This is the turning body of a floor-standing handling arm; positions are from its upright axis at foot level, x forward, y left, z up. It sits at z 291 on a reducer with a 380 mm pilot and sixteen M12 on a 416 mm circle, takes that reducer's 175 mm bearing and upright motor (130 mm pilot, 155 mm off the axis at 142°), and lets a 110 mm cable tube through; the arm's reducer (340 mm pilot, thirty-two M12 on 370 mm) and coaxial motor meet it at y −46 and y 104 on a crosswise axis at x 320, z 780. A balancer cradle stands at z 395 on four M16, 156 × 176 mm apart about x −222, y −193, and is pulled with 38 kN, forward and 30° upward, at x −347, z 638; arm torque peaks at 14.6 kN m, two circuit boards need a dry place, wash water is usual, and 2,000 are needed a year.

Two drives, a balancer and the boards all have to keep their places on one body, so I make it a single ductile iron sand casting. It is cast tower down and machined in four set-ups, with the bearing, motor and reducer seats ground.

The arm's reducer and motor sit on opposite sides of one round tower, about 428 mm across, so their two seats stay in line without any joint between them. The foot is a round deck. Its M12 screws pass through 93 mm of it and are reached from above.

The cradle's shelf is part of the same casting. Tipping about the front screws, the pull puts (32.9 × 243 + 19.0 × 203) / 156 = 76 kN on the rear pair, or 38 kN each. The M16 threads are therefore 28 mm deep.

The boards go into a pocket on the left of the tower, with a flat face for its cover at y 190. Inside bosses close the arm motor's screw holes against the oil.

The trough between the deck and the casting's right-hand rim has a 10 mm drain hole down through its floor at x −20, y −240. The floor falls to z 320 beside the deck and the rim is lowest at z 347, so without the hole wash water stands up to 27 mm deep. The hole keeps 4 mm clear of the deck's side, and its lip at z 322 leaves about 2 mm of water.

The part in build123d (millimetres):

```python
"""Frame."""

import math
from collections import namedtuple
from functools import cache
from build123d import *

SHOULDER = (320, 780)  # axis 2, the arm's crosswise one: x from axis 1, the upright one, and z from foot level
STOCK, SEAT_STOCK = 3, 2  # on cast faces that are machined, and under screw heads
PRESSED = -0.02
LEAD = 0.8  # lead-in chamfer
PITCH = {3: 0.5, 4: 0.7, 5: 0.8, 6: 1, 8: 1.25, 10: 1.5, 12: 1.75, 14: 2, 16: 2, 20: 1.5, 24: 3, 27: 2}
CLEAR = {3: 3.4, 4: 4.5, 5: 5.5, 6: 6.6, 8: 9, 10: 11, 12: 13.5, 14: 15.5, 16: 17.5, 24: 30}
CENTRE = [(0, 0)]


def polar(radius, angles, about=(0, 0)):
    return [(about[0] + radius * math.cos(math.radians(a)), about[1] + radius * math.sin(math.radians(a))) for a in angles]


def circle(radius, count, first=0, about=(0, 0)):
    return polar(radius, [first + 360 * k / count for k in range(count)], about)


def grid(half_u, half_v, about=(0, 0)):
    return [(about[0] + u * half_u, about[1] + v * half_v) for u, v in ((1, 1), (-1, 1), (-1, -1), (1, -1))]


def oblong(u0, u1, v0, v1):
    return [(u0, v0), (u1, v0), (u1, v1), (u0, v1)]


class Belt(list):
    """An outline drawn taut round circles (u, v, radius), listed anticlockwise."""


Motor = namedtuple("Motor", "side length flange pilot bolt_r bolt shaft socket depth rated peak")
LARGE = Motor(177, 252, 20, 130, 100, 12, 35, 22, 45, 28, 75)
NECK_BEARING = (30, 62, 16)
Gear = namedtuple("Gear", "module teeth start end pressure", defaults=(20,))
PINION_1, CENTRE_GEAR = Gear(2, 20, -95, -67), Gear(2, 135, 312, 336)


def apart(one, other):
    return one.module * (one.teeth + other.teeth) / 2


SYNC_1_Z = 304
FRAME_SEAT, FRAME_FLOOR, MOTOR_1_SEAT, SHELF = 291, 384, 405, 395
FRAME_BOLTS = polar(208, [group + step for group in (-86, -46, 184, 78) for step in (-3.5, 10.5, 3.5, -10.5)])
MOTOR_1_ANGLE, TUBE_SEAL_FACE, GEAR_ROOF, AXIS_1_PLUG = 142, 400, 362, [(-24, 322)]
MOTOR_1_AT = polar(apart(PINION_1, CENTRE_GEAR), [MOTOR_1_ANGLE])[0]
MOTOR_1_FLOOR, PINION_1_BOSS = 390, CENTRE_GEAR.end + 5
FILLER_AT, VENT_AT, VENT_FACE, WELL_VENT = (3, 135), (45, 407), 135, polar(-52, [MOTOR_1_ANGLE], MOTOR_1_AT)
VENT_WAY = [(VENT_AT[0], VENT_FACE - 17)]
REAR_WEB, WEB_BOSS_AT, SHOULDER_PLUG_SEAT, LUG_TOP, LUG_PIN_AT = (100, 118), (88, 420), 116, 1022, (302, -46)
STOP_PIN_AT, STOP_PIN_SEAT, STOP_PIN_TOP, STOP_SHANK, STOP_SCREW_Z = (280, 0), 360, 438, 44, 380
CASE_2_SEAT = -46
MOTOR_2_SEAT = 104
CASE_2_PILOT, CASE_2_BOLTS = 340, circle(185, 32, 5.625)
SYNC_2_X, TOWER_BOSS_FACE, TOWER_BOSSES = 12, 112, [(155, 523), (155, 415)]
POCKET_FACE, TOWER_PAD, TOWER_CLAMP_AT = 190, 100, (34, 790)
POCKET = [(132, 365), (250, 365), (374, 420), (374, 525), (331, 641), (165, 641), (132, 520)]
POCKET_SCREWS = [(143, 377), (247, 376), (363, 428), (363, 522), (323, 630), (173, 630), (143, 518)]
GUIDE_FOOT = FRAME_FLOOR + SEAT_STOCK
ENTRY_AT, ENTRY_D, ENTRY_FACE, ENTRY_WALL = (208, 495), 70, 112, 12  # where the cables enter the board pocket
BALANCER_Y = -193
CRADLE_BOLTS = grid(78, 88, (-222, 0))
CRADLE_PINS = [(-268, 100), (-268, -100)]
ADD = Mode.ADD
CUT = Mode.SUBTRACT


def point(axis, level, spot=(0, 0)):
    u, v = spot[:2]
    return Vector({"X": (level, u, v), "Y": (u, level, v), "Z": (u, v, level)}[axis[-1]])


def normal(way):
    return point(way, -1 if way[0] == "-" else 1)


def place(way, level, spot=(0, 0), turn=0):
    """A spot on a face, with z pointing out of the face."""
    return Plane(point(way, level, spot), point(way, 0, (1, 0)), normal(way)).location * Rot(0, 0, turn)


def places(way, level, spots, about=(0, 0)):
    return [place(way, level, spot) for spot in shifted(spots, about)]


def shifted(spots, *origins):
    return [(u + du, v + dv) for du, dv in origins for u, v in spots]


def sketch(axis, level, shape, radius=0, inset=0):
    """The face inside a Belt, or inside corners (u, v) or (u, v, own radius), drawn smaller all round by inset."""
    spots, arcs = [complex(*c[:2]) for c in shape], []
    hand = math.copysign(1, sum((a.conjugate() * b).imag for a, b in zip(spots, spots[1:] + spots[:1])))
    for k, here in enumerate(spots):
        after = (k + 1) % len(spots)
        come, go = here - spots[k - 1], spots[after] - here
        a, b = come / abs(come), go / abs(go)
        if isinstance(shape, Belt):
            s, t = (shape[k - 1][2] - shape[k][2]) / abs(come), (shape[k][2] - shape[after][2]) / abs(go)
            first, last = a * complex(s, -math.sqrt(1 - s * s)), b * complex(t, -math.sqrt(1 - t * t))
            arcs.append([here + (shape[k][2] - inset) * n for n in (first, -1j * (last - first) / abs(last - first), last)])
            continue
        bend = math.atan2((b / a).imag, (b / a).real)
        here += hand * inset * 1j * (a + b) / (1 + math.cos(bend))
        r = shape[k][2] if len(shape[k]) > 2 else radius
        r = r and max(r - inset * hand * math.copysign(1, bend), min(r, 1))
        leg = r * math.tan(abs(bend) / 2)
        arcs.append([here - a * leg, here + (b - a) / abs(b - a) * (math.hypot(r, leg) - r), here + b * leg] if r else [here])
    arcs, edges = [[point(axis, level, (p.real, p.imag)) for p in arc] for arc in arcs], []
    for arc, following in zip(arcs, arcs[1:] + arcs[:1]):
        if len(arc) == 3:
            edges.append(Edge.make_three_point_arc(*arc))
        if (following[0] - arc[-1]).length > 1e-6:
            edges.append(Edge.make_line(arc[-1], following[0]))
    return Face(Wire(edges))


def rounded(solid, axis, level, radius):
    """The solid with its edges at that level rounded."""
    k = "XYZ".index(axis)
    return solid.fillet(radius, [e for e in solid.edges() if all(abs(tuple(e @ t)[k] - level) < 1e-4 for t in (0, 0.5, 1))])


def slab(axis, start, end, shape, radius=0, edge=0, inset=0, mode=ADD):
    """An outline extruded from start to end; edge rounds both its rims."""
    solid = extrude(sketch(axis, start, shape, radius, inset), abs(end - start), dir=point(axis, end - start).normalized(), mode=Mode.PRIVATE).solid()
    add(rounded(rounded(solid, axis, start, edge), axis, end, edge) if edge else solid, mode=mode)


def drafted(axis, shape, tiers, radius=0, mode=ADD):
    """An outline lofted through tiers (level, inset) or (level, inset, edge radius)."""
    solid = loft([sketch(axis, tier[0], shape, radius, tier[1]) for tier in tiers], ruled=True, mode=Mode.PRIVATE).solid()
    for level, _, edge in (tier for tier in tiers if len(tier) > 2):
        solid = rounded(solid, axis, level, edge)
    add(solid, mode=mode)


def turned(axis, profile, spots=CENTRE, mode=ADD):
    """A profile of (radius, level) or (radius, level, corner radius) revolved about the axis through each spot."""
    solid = revolve(sketch("Y", 0, profile), Axis.Z, mode=Mode.PRIVATE).solid()
    add([place("+" + axis, 0, spot, 0 if axis == "Z" else 97) * solid for spot in spots], mode=mode)


def rod(axis, start, end, d, spots=CENTRE, mode=ADD):
    turned(axis, oblong(0, d / 2, start, end), spots, mode)


def boss(axis, root, top, d, spots=CENTRE, mode=ADD):
    """A round boss with draft, d across at its top."""
    turned(axis, [(0, root), (d / 2 + abs(top - root) * 0.05, root), (d / 2, top, 2), (0, top)], spots, mode)


def facets(corners, edge, mode=ADD):
    """A faceted cast lump round its corners, which are balls of radius edge."""
    solid = ConvexPolyhedron(corners, mode=Mode.PRIVATE).solid().clean()
    add(solid.offset_3d(None, edge) if edge else solid, mode=mode)


Cut = namedtuple("Cut", "kind name way level spots d depth core rise", defaults=(0, 0))


def faced(name, way, level, spots, d, core=0, rise=STOCK + 1):
    return Cut("face", name, way, level, spots, d, 0, core, rise)


def flat(name, way, level, spots, size, rise=STOCK + 1):
    return Cut("flat", name, way, level, spots, size, 0, 0, rise)


def bored(name, way, level, spots, d, depth, core=None):
    """A seat with a lead-in, cut from a cored hole."""
    return Cut("bore", name, way, level, spots, d, depth, d - 2 * STOCK - 2 if core is None else core)


def drilled(name, way, level, spots, d, depth, rise=0):
    return Cut("drill", name, way, level, spots, d, depth, 0, rise)


def reamed(name, way, level, spots, d, depth):
    return Cut("ream", name, way, level, spots, d, depth)


def dowelled(name, way, level, spots, fit, depth=12, d=10):
    return reamed(name, way, level, spots, round(d + fit, 2), depth)


def tapped(name, way, level, spots, d, depth):
    return Cut("tap", name, way, level, spots, d, depth)


def pilot_hole(cut):
    """Diameter and full depth of the drilled hole."""
    if cut.kind == "tap":
        return round(cut.d - PITCH[cut.d] + 0.01, 1), cut.depth + 3 * PITCH[cut.d]
    return (round(cut.d) - 0.2, cut.depth + 2) if cut.kind == "ream" else (cut.d, cut.depth)


def machine(cuts):
    tools = []
    for cut in cuts:
        if cut.kind == "flat":
            tool = extrude(sketch("Z", 0, grid(cut.d[0] / 2, cut.d[1] / 2), 10), cut.rise, dir=(0, 0, 1), mode=Mode.PRIVATE)
        else:
            r = cut.d / 2
            if cut.kind == "face":
                profile = oblong(cut.core / 2, r, 0, cut.rise)
            elif cut.kind == "groove":
                profile = oblong(0, r, -cut.depth, 0)
            elif cut.kind == "bore":
                profile = [(0, 0), (r + LEAD, 0), (r, -LEAD), (r, -cut.depth), (0, -cut.depth)]
            else:
                d, deep = pilot_hole(cut)
                step = [(r, -cut.depth), (d / 2, -cut.depth)] if d < cut.d else []
                profile = [(0, cut.rise), (r, cut.rise), *step, (d / 2, -deep), (0, -deep)]
            tool = revolve(sketch("Y", 0, profile), Axis.Z, mode=Mode.PRIVATE)
        tools += [at * tool.solid() for at in places(cut.way, cut.level, cut.spots)]
    add(tools, mode=CUT)


def plug_seats(way, level, spots, wall, rise=STOCK + 1):
    """For DIN 908 M20x1.5 oil plugs."""
    return [faced("oil plug seats", way, level, spots, 30, rise=rise), tapped("oil plugs", way, level, spots, 20, wall + 4)]


def sync_hole(axis, way, level, spot):
    """One of a joint's pair of marks: they stand in line at its zero, where the two pins of the calibration gauge drop into them."""
    return drilled(f"zero mark of axis {axis}", way, level, [spot], 6, 8)


def motor_screws(motor, about=(0, 0), turn=0):
    return circle(motor.bolt_r, 4, 45 + turn, about)


def motor_seat(name, motor, way, level, at, wall, turn=0):
    return [faced(f"{name} face", way, level, [at], 2 * motor.bolt_r + 2.5 * motor.bolt, motor.pilot - 10),
            bored(f"{name} pilot", way, level, [at], motor.pilot, wall),
            tapped(f"{name} screws", way, level, motor_screws(motor, at, turn), motor.bolt, 1.5 * motor.bolt + 1)]


TRAY = [(506, -107, 622), (506, -25, 622), (460, -107, 660), (460, -25, 660), (315, -168, 422), (36, -290, 340), (-60, -290, 340), (36, -290, 440), (-312, -290, 440), (-312, -290, 384),
        (-312, -88, 384), (-312, -88, 440), (-195, -60, 312), (-135, -152, 312), (-20, -204, 312), (70, -192, 312), (292, -25, 392), (150, -25, 316)]


def tower(y, r, front):
    """The outline of the frame's tower: round about axis 2, on one broad foot."""
    x, z = SHOULDER
    return sketch("Y", y, [(x + r, z + r, r - 1), (x - r, z + r, r - 1), (x - r - 2, 560, 300), (x - r - 45, 372), (front - 35, 372), (front, 450, 60), (x + r, z - r * 0.34, r - 1)])


@cache
def frame_casting():
    with BuildPart() as part:
        with BuildPart():  # the tray, from the nose under axis 2 round to the shelf of the cradle
            facets(TRAY, 17)
            facets(TRAY, 0, CUT)
            boss("Z", 420, 364, 44, shifted(CRADLE_BOLTS, (0, BALANCER_Y)))
            boss("Z", 420, 372, 30, shifted(CRADLE_PINS, (0, BALANCER_Y)))
            slab("Y", -400, 50, [(-400, SHELF + STOCK), (-98, SHELF + STOCK, 8), (-52, 347, 20), (30, 347, 60), (300, 428, 40), (425, 580, 20), (400, 640), (400, 800), (-400, 800)], mode=CUT)
        turned("Z", [(0, FRAME_SEAT - STOCK), (228, FRAME_SEAT - STOCK), (232, 340), (229, FRAME_FLOOR + SEAT_STOCK, 6), (0, FRAME_FLOOR + SEAT_STOCK)])
        drafted("Z", circle(136, 4, MOTOR_1_ANGLE + 45, MOTOR_1_AT), [(335, 30), (372, 0), (MOTOR_1_SEAT + STOCK, 2)], 56)
        boss("Z", 380, TUBE_SEAL_FACE + STOCK, 200)
        add(rounded(loft([tower(-68, 211, 345), tower(-20, 214, 348), tower(55, 204, 345), tower(120, 176, 335)], ruled=True, mode=Mode.PRIVATE).solid(), "Y", 120, 6))
        drafted("Y", POCKET, [(40, -4), (POCKET_FACE + STOCK, -1)], 16)
        drafted("Z", oblong(236, 345, -48, 48), [(440, 0), (STOP_PIN_SEAT - STOCK, 10)], 22)
        slab("Y", -60, 48, [(270, 970), (288, LUG_TOP), (352, LUG_TOP), (370, 970)], 8, 4)  # lifting lug
        slab("Y", -124, -10, [(84, 838), (130, 826), (130, 640), (100, 640)], 7, 4)  # rear stop of axis 2
        slab("Y", -66, -12, [(86, 835), (175, 925), (175, 800)], 6, 3)
        drafted("X", grid(32, 26, TOWER_CLAMP_AT), [(125, -2), (TOWER_PAD, 0)], 8)
        boss("X", 350, 330, 22, [(0, STOP_SCREW_Z)], CUT)
        boss("X", 150, TOWER_BOSS_FACE, 36, TOWER_BOSSES)
        boss("Y", 200, 238, 40, AXIS_1_PLUG)
        boss("Z", 380, MOTOR_1_SEAT + STOCK, 38, [FILLER_AT])
        slab("Y", *REAR_WEB, [(36, 378), (150, 378), (150, 572), (36, 416)], 6, 4)  # the tower's rear foot
        boss("Y", REAR_WEB[0] + 2, VENT_FACE + STOCK, 36, [VENT_AT])
        boss("Z", 380, VENT_AT[1], 26, VENT_WAY)  # leads the vent's way from the deck into its boss
        boss("Y", REAR_WEB[1] - 6, REAR_WEB[1] + 8, 28, [WEB_BOSS_AT])
        # rooms for the gears, the boards and the cables
        turned("Y", [(0, -140), (204, -140), (201, CASE_2_SEAT - STOCK), (167, CASE_2_SEAT - STOCK), (167, -14), (196, -4, 6), (189, 50, 20), (160, 84, 10), (62, 84), (62, MOTOR_2_SEAT + STOCK),
                     (150, MOTOR_2_SEAT + STOCK, 6), (158, 135), (0, 135)], [SHOULDER], CUT)
        turned("Y", [(0, -320), (204, -320), (204, -139), (0, -139)], [SHOULDER], CUT)
        turned("Z", [(0, 280), (187, 280), (185, GEAR_ROOF, 10), (84.5, GEAR_ROOF), (84.5, GEAR_ROOF + 15), (58, GEAR_ROOF + 15), (58, 420), (0, 420)], mode=CUT)
        boss("Z", 366, 350, 32, shifted(CRADLE_BOLTS[:1], (0, BALANCER_Y)))  # closes a cradle screw's hole against the oil
        rod("Z", MOTOR_1_FLOOR, 420, LARGE.pilot - 2 * STOCK, [MOTOR_1_AT], CUT)
        boss("Z", GEAR_ROOF + 1, PINION_1_BOSS, 84, [MOTOR_1_AT])  # carries the bearing of pinion 1
        rod("Z", PINION_1_BOSS - 1, 395, 54, [MOTOR_1_AT], CUT)
        boss("Y", MOTOR_2_SEAT, SHOULDER_PLUG_SEAT + STOCK, 36, SHOULDER_PLUGS)
        boss("Y", 90, 73, 26, motor_screws(LARGE, SHOULDER))  # they close the motor's screw holes against the oil
        with BuildPart(mode=CUT):
            drafted("Y", POCKET, [(200, 20), (134, 22)], 30)
            slab("Y", -20, ENTRY_FACE - ENTRY_WALL, [(104, 386), (290, 402), (322, 455), (452, 655), (150, 700), (145, 560)], 12, 6)
            slab("Y", ENTRY_FACE, 140, [(156, 402), (250, 402), (318, 430), (347, 480), (335, 585), (175, 585), (156, 520)], 16)
            turned("Y", [(0, -30), (209, -30), (203, 56, 20), (168, 98, 10), (168, 144), (0, 144)], [SHOULDER], CUT)
        rod("Y", 90, 120, ENTRY_D - 2 * STOCK, [ENTRY_AT], CUT)
        drafted("Y", [(100, 388), (235, 388), (292, 410), (345, 490), (410, 575), (320, 560), (230, 578), (130, 640)], [(-80, 0), (-34, 3, 5)], 10, CUT)
        rod("Y", -60, 0, 90, [(200, 500)], CUT)
        slab("X", 40, 150, oblong(0, 80, 420, 540), 30, mode=CUT)
        rod("Y", -70, 60, 22, [(320, 1002)], CUT)
        boss("Z", STOP_SCREW_Z, STOP_PIN_TOP + 14, 74, [STOP_PIN_AT])  # the deep seat of the stop pin
    return part.part


SHOULDER_PLUGS = polar(128, (70, 110, 295), SHOULDER)  # level, filling and drain
GUIDE_SCREWS = [(40, -122), (70, -122)]
FRAME_CUTS = [
    faced("reducer 1 face", "-Z", FRAME_SEAT, CENTRE, 464, 368),
    bored("reducer 1 pilot", "-Z", FRAME_SEAT, CENTRE, 380, 14),
    bored("centre gear bearing seat", "-Z", GEAR_ROOF, CENTRE, 175, 18, 110),
    faced("relief for its inner ring", "-Z", GEAR_ROOF + 19, CENTRE, 160, 110, 1),
    drilled("reducer 1 screws", "-Z", FRAME_SEAT, FRAME_BOLTS, CLEAR[12], 96),
    faced("stop pin face", "-Z", STOP_PIN_SEAT, [STOP_PIN_AT], 56),
    bored("stop pin seat", "-Z", STOP_PIN_SEAT, [STOP_PIN_AT], STOP_SHANK, STOP_PIN_TOP + 2 - STOP_PIN_SEAT, 0),
    *motor_seat("motor 1", LARGE, "+Z", MOTOR_1_SEAT, MOTOR_1_AT, 8, MOTOR_1_ANGLE),
    bored("pinion seat", "+Z", MOTOR_1_FLOOR, [MOTOR_1_AT], NECK_BEARING[1], MOTOR_1_FLOOR - PINION_1_BOSS + 1),
    drilled("air hole of the motor's well", "+Z", MOTOR_1_FLOOR, WELL_VENT, 8, MOTOR_1_FLOOR - GEAR_ROOF + 2),
    *plug_seats("+Z", MOTOR_1_SEAT, [FILLER_AT], MOTOR_1_SEAT - GEAR_ROOF),
    faced("seal face", "+Z", TUBE_SEAL_FACE, CENTRE, 136, 110, 9),
    bored("seal seat", "+Z", TUBE_SEAL_FACE, CENTRE, 130, 12, 114),
    flat("cradle shelf", "+Z", SHELF, [(-215, BALANCER_Y)], (240, 250)),
    faced("screw seats", "+Z", FRAME_FLOOR, FRAME_BOLTS, 22, rise=30),
    tapped("cradle screws", "+Z", SHELF, shifted(CRADLE_BOLTS, (0, BALANCER_Y)), 16, 28),
    dowelled("cradle pins", "+Z", SHELF, shifted(CRADLE_PINS, (0, BALANCER_Y)), PRESSED),
    faced("reducer 2 face", "-Y", CASE_2_SEAT, [SHOULDER], 399, 330),
    bored("reducer 2 pilot", "-Y", CASE_2_SEAT, [SHOULDER], CASE_2_PILOT, 36),
    tapped("reducer 2 screws", "-Y", CASE_2_SEAT, shifted(CASE_2_BOLTS, SHOULDER), 12, 24),
    flat("motor 2 face", "+Y", MOTOR_2_SEAT, [SHOULDER], (182, 182)),
    *motor_seat("motor 2", LARGE, "+Y", MOTOR_2_SEAT, SHOULDER, 21)[1:],
    *plug_seats("+Y", SHOULDER_PLUG_SEAT, SHOULDER_PLUGS, 34),
    *plug_seats("+Y", VENT_FACE, [VENT_AT], 13),
    *plug_seats("+Y", 235, AXIS_1_PLUG, 52),
    flat("pocket face", "+Y", POCKET_FACE, [(253, 503)], (260, 296), 8),
    bored("cable entry", "+Y", ENTRY_FACE, [ENTRY_AT], ENTRY_D, ENTRY_WALL + 1),
    tapped("pocket screws", "+Y", POCKET_FACE, POCKET_SCREWS, 6, 12)]
FRAME_JIG = [
    drilled("stop screw", "+X", 330, [(0, STOP_SCREW_Z)], CLEAR[8], 40),
    tapped("hose clamp screw", "-X", TOWER_PAD, [TOWER_CLAMP_AT], 10, 17),
    tapped("equipment holes", "-X", TOWER_BOSS_FACE, TOWER_BOSSES, 12, 16),
    tapped("equipment hole of the web", "+Y", REAR_WEB[1] + 8, [WEB_BOSS_AT], 10, 14),
    drilled("way to the vent plug", "-Z", GEAR_ROOF, VENT_WAY, 8, VENT_AT[1] - GEAR_ROOF),
    drilled("water drain of the trough", "-Z", 300, [(-20, -240)], 10, 30),  # right through its sloping floor, beside the deck
    tapped("calibration pin", "+Z", LUG_TOP, [LUG_PIN_AT], 8, 14),
    tapped("holes for the calibration tool", "-X", -230, [(6, 372), (-22, 366)], 6, 7),
    sync_hole(1, "-X", -230, (0, SYNC_1_Z)), sync_hole(2, "+Z", LUG_TOP, (SHOULDER[0] + SYNC_2_X, -48)),
    tapped("cable guide screws", "+Z", GUIDE_FOOT, GUIDE_SCREWS, 6, 12)]
casting = frame_casting()
cuts = FRAME_CUTS + FRAME_JIG

with BuildPart() as part:
    add(casting)
    machine(cuts)

result = part.part
```
